A frame is needed round the touchscreen of a laboratory instrument. Positions in mm are from the picture's centre; depths are behind the housing's outer face.
- Housing: wall 3 thick. Its window is 238.8 wide, widened to 247.2 over the middle 122 of its height. At the wall's back it reaches 73.8 above centre and 73.95 below.
- A foam seal, 253×156 and 1.5 thick, lies in a recess 1 deep round the window and must be covered and squeezed.
- Touchscreen: 235×143, from depth 2 to 11, behind a foam gasket; picture 222.7×125.3. It goes in from behind, after the frame.
- A steel carrier at depth 11 has 3.5 holes at x ±120.5, y 0 and ±55, and a free 5 hole at (120, 27.5).
- No screws or dirt traps in front; wiped with 70% ethanol.
- A 5 g knock puts 24 N on the screen.
- 1,000 a year, tooling over three years.

Nothing may show in front, so all fixings point backward. I mould the bezel in PC-ABS V0, with frame, bosses and hooks in one piece.

The flange is 254 x 158 x 2 mm. It covers the seal and lands on the wall just beyond it, which leaves the foam 1 mm. Its opening clears the picture by 0.75 mm a side and is chamfered 1.4 mm, so a cloth reaches the glass.

Six bosses with 2.4 mm pilot holes take tapping screws through the carrier. They end at 10.8 mm, 0.2 short of it, so the screws spring the carrier tight.

The screws stand only at the short sides. Three hooks at top and three at bottom therefore hold the long sides, catching 0.8 and 0.65 mm behind the wall. The frame flexes to let them in; then the screen, about 0.3 mm inside it, keeps them from springing back.

A separate post takes the gate, and its rough end stands in the carrier's free hole.

CAD program (build123d, mm):

```python
"""Bezel."""

import math
from build123d import *

WALL = 3
DRAFT = 0.6  # of the upright walls
ACTIVE_W = 222.7
ACTIVE_H = 125.3
BEZEL_W, BEZEL_H, BEZEL_R, BEZEL_T = 254, 158, 13, 2
LCD_W = 235
LCD_H = 143
LCD_T = 9
GASKET_GAP = 2
BEZEL_BOSSES = [(x, y) for x in (-120.5, 120.5) for y in (-55, 0, 55)]
WINDOW_H = LCD_H + 4
OPENING_H = WINDOW_H + 0.6  # of the window, at the back of the wall
HOOKS, HOOK_PITCH, HOOK_W, HOOK_L, HOOK_CATCH, HOOK_ROOM = 3, 60, 12, 5, 0.8, 0.1  # along the bezel's top and bottom
BEZEL_GATE = (120, 27.5)  # a post that takes the gate; its vestige stands in a hole of the carrier
CARRIER_BACK = GASKET_GAP + LCD_T
BEZEL_BACK = CARRIER_BACK - 0.2  # the screws spring the carrier down onto the bosses; it is drawn unsprung
TAPER = math.tan(math.radians(DRAFT))
UP, DOWN = (Align.CENTER, Align.CENTER, Align.MIN), (Align.CENTER, Align.CENTER, Align.MAX)


def core_pin(d, depth):
    """A drafted hole of mean diameter d, from its mouth at z = 0 upward."""
    with BuildPart() as p:
        Cone(d / 2 + depth / 2 * TAPER, d / 2 - depth / 2 * TAPER, depth, align=UP)
    return p.part


def bezel_hook():
    """Catches behind the shell's wall, and holds a long side of the bezel down on its foam; the display keeps it from springing back."""
    root, edge, catch = LCD_H / 2 + 1, OPENING_H / 2, -WALL - HOOK_ROOM
    with BuildPart() as p:
        with BuildSketch(Plane.YZ):
            Polygon((root, catch - HOOK_L), (edge + HOOK_CATCH, catch - 0.5), (edge + HOOK_CATCH, catch), (edge - 0.2, catch), (edge - 0.2, -WALL / 2), (root, -WALL / 2), align=None)
        extrude(amount=HOOK_W / 2, both=True)
    return p.part


with BuildPart() as p:
    with BuildSketch():
        RectangleRounded(BEZEL_W, BEZEL_H, BEZEL_R)
    extrude(amount=BEZEL_T)
    fillet(p.edges().group_by(Axis.Z)[-1], 1)
    with BuildSketch():  # a frame round the display, with six bosses
        RectangleRounded(LCD_W + 3.2, LCD_H + 3.2, 1.3)
    extrude(amount=-BEZEL_BACK, taper=DRAFT)
    with Locations(*BEZEL_BOSSES):
        Cone(5.6 / 2, 5.8 / 2, BEZEL_BACK, align=DOWN)
    with Locations(BEZEL_GATE):
        Cone(2.6 / 2, 2.8 / 2, BEZEL_BACK, align=DOWN)
    with PolarLocations(0, 2), GridLocations(HOOK_PITCH, 0, HOOKS, 1):
        add(bezel_hook())
    with BuildSketch():
        Rectangle(LCD_W + 0.6, LCD_H + 0.6)
    extrude(amount=-BEZEL_BACK, taper=-DRAFT, mode=Mode.SUBTRACT)
    with Locations(*[(x, y, -BEZEL_BACK) for x, y in BEZEL_BOSSES]):
        add(core_pin(2.4, BEZEL_BACK), mode=Mode.SUBTRACT)
    Box(ACTIVE_W + 1.5, ACTIVE_H + 1.5, 2 * BEZEL_T, mode=Mode.SUBTRACT)
    chamfer(p.faces().sort_by(Axis.Z)[-1].inner_wires()[0].edges(), 1.4)

result = p.part
```
